- 200,000 a year, for a toy microscope whose lamp carriage rises 12 mm under the stage.
- Datum: x = 0 at the front face of the arm's rails, z = 0 at the foot of the guide's vees, carriage down; mm.
- Arm: slot 6.5 wide, z -4 to 40.5. In its sides, grooves with 45° fronts from (x -0.6, y ±2.9) to (-2.3, ±4.6), back at x -3.75, closed at z 0 and z 34. Their ends must stop the travel.
- Pinion behind: 9 teeth, module 0.7, 25°, shift +0.2, tip radius 3.9, face 6; axis at x -7.6, z 22.
- Carriage in front: two round sockets of 2.7, at z 5 and 26, from x 0.2 to a floor at x 4.1. One 1.7 tapping screw enters along y at x 2.2, z 20.5.
- A child forcing the knob puts 64 N along the teeth.
- Runs greased, indoors.

The closed vee is 34 mm long and the stroke 12 mm, so one flange 22 mm long gives both stops. The toothed stem goes on to 28 mm, because the pinion meshes at z 22 when the carriage is down and needs teeth beyond that point. Twelve teeth cover the travel.

The piece is moulded in acetal, which slides on the ABS arm without wearing it quickly. It parts along its middle and draws along the pinion's axis.

At either stop the flange's end passes the 64 N straight to the arm. It bears there on 4.7 mm², so the pressure is 64 / 4.7 = 14 MPa, which acetal and ABS both stand.

Two 2.6 mm pegs carry the carriage and bottom on its floor. They feel the 64 N only if the carriage is held while the knob is forced. Shared between them, 64 N then gives 64 / (2 x 5.3) = 6.0 MPa of shear. Bending is the harder load: with 32 N taken halfway down each socket, 2.75 mm from the stem, it comes to 32 x 2.75 / 1.73 = 51 MPa, still under acetal's yield of about 65 MPa. The screw then only has to keep the carriage on, so one is enough. It bites into a lug 3.6 mm high with a 1.35 mm hole. The lug ends 0.2 mm short of the carriage's floor, so the pegs alone set the depth.

The model, in FreeCAD:

```python
"""Lamp rack."""

from math import pi, radians, tan
import FreeCAD as App
import Part
from FreeCAD import Vector

WALL = 1.6
PLAY = 0.2  # running fits
DRAFT = 0.75  # walls that look straight lean by this much
TINY_PILOT = 1.35
MODULE = 0.7
TEETH = 9
PRESSURE = 25
SHIFT = 0.2
FACE_W = 6
TOOTH_TIP, TOOTH_ROOT, TIP_GAP = 3.9, 2.45, 0.15
PITCH = pi * MODULE
PITCH_R = MODULE * TEETH / 2
LIP, VEE_Y, FLANGE_Y, STEM_Y, RACK_BACK = 0.6, 2.9, 4.4, 3.05, 3.55  # the flanges' fronts are a greased 90 degree vee, which centres the rack
LAMP_RAIL = -22.5
LAMP_Z = 57
LAMP_RACK_Z = 35
LAMP_FLANGES, LAMP_RACK_L, LAMP_LUG, LAMP_LUG_H, CARRIAGE_SCREW_X = [(0, 22)], 28, 20.5, 3.6, -20.3
PEGS = (5, 26)
PEG_D = 2.6
CARRIAGE_FRONT = -16.8


def prism(points, direction):
    """A closed polygon, extruded."""
    return Part.Face(Part.makePolygon(points + points[:1])).extrude(direction)


def pad(low, high, amount):
    """A drafted rectangular pad, as wide as the stem, from the rack's back."""
    lean = amount * tan(radians(DRAFT))
    wedge = Part.makeWedge(
        -STEM_Y, 0, low, low + lean, -STEM_Y + lean,
        STEM_Y, amount, high, high - lean, STEM_Y - lean,
    )
    # the wedge narrows along y; turn that to x
    wedge.Placement = App.Placement(Vector(-RACK_BACK, 0, 0), App.Rotation(Vector(0, 0, 1), -90))
    return wedge


def flange(low, high):
    """A length of a rack's vee flange."""
    half = [(-LIP, VEE_Y), (-LIP - FLANGE_Y + VEE_Y, FLANGE_Y), (-RACK_BACK, FLANGE_Y)]
    outline = half + [(x, -y) for x, y in reversed(half)]
    return prism([Vector(x, y, low) for x, y in outline], Vector(0, 0, high - low))


def rack_bar(length, flanges, pinion_at):
    """Stem, flanges and teeth; x = 0 is the face of the rails."""
    root = PITCH / 2 + 2 * (TOOTH_TIP + TIP_GAP - PITCH_R - SHIFT * MODULE) * tan(radians(PRESSURE))
    depth = TOOTH_TIP - TOOTH_ROOT
    tip = root - 2 * depth * tan(radians(PRESSURE))
    bar = pad(0, length, RACK_BACK - LIP)
    for low, high in flanges:
        bar = bar.fuse(flange(low, high))
    teeth = []
    for k in range(round(pinion_at / PITCH) + 2):
        z = (k + 0.5) * PITCH
        teeth.append(prism([
            Vector(-RACK_BACK, -FACE_W / 2, z - root / 2),
            Vector(-RACK_BACK, -FACE_W / 2, z + root / 2),
            Vector(-RACK_BACK - depth, -FACE_W / 2, z + tip / 2),
            Vector(-RACK_BACK - depth, -FACE_W / 2, z - tip / 2),
        ], Vector(0, FACE_W, 0)))
    return bar.multiFuse(teeth)


pegs = [
    Part.makeCylinder(
        PEG_D / 2,
        CARRIAGE_FRONT - WALL - LAMP_RAIL + LIP,
        Vector(-LIP, 0, z),
        Vector(1, 0, 0),
    )
    for z in PEGS
]
lug = pad(
    LAMP_LUG - LAMP_LUG_H / 2,
    LAMP_LUG + LAMP_LUG_H / 2,
    RACK_BACK + CARRIAGE_FRONT - WALL - PLAY - LAMP_RAIL,
)
pilot = Part.makeCylinder(
    TINY_PILOT / 2,
    2 * STEM_Y,
    Vector(CARRIAGE_SCREW_X - LAMP_RAIL, -STEM_Y, LAMP_LUG),
    Vector(0, 1, 0),
)

result = (
    rack_bar(LAMP_RACK_L, LAMP_FLANGES, LAMP_Z - LAMP_RACK_Z)
    .multiFuse(pegs + [lug])
    .cut(pilot)
    .removeSplitter()
)
Part.show(result)
```
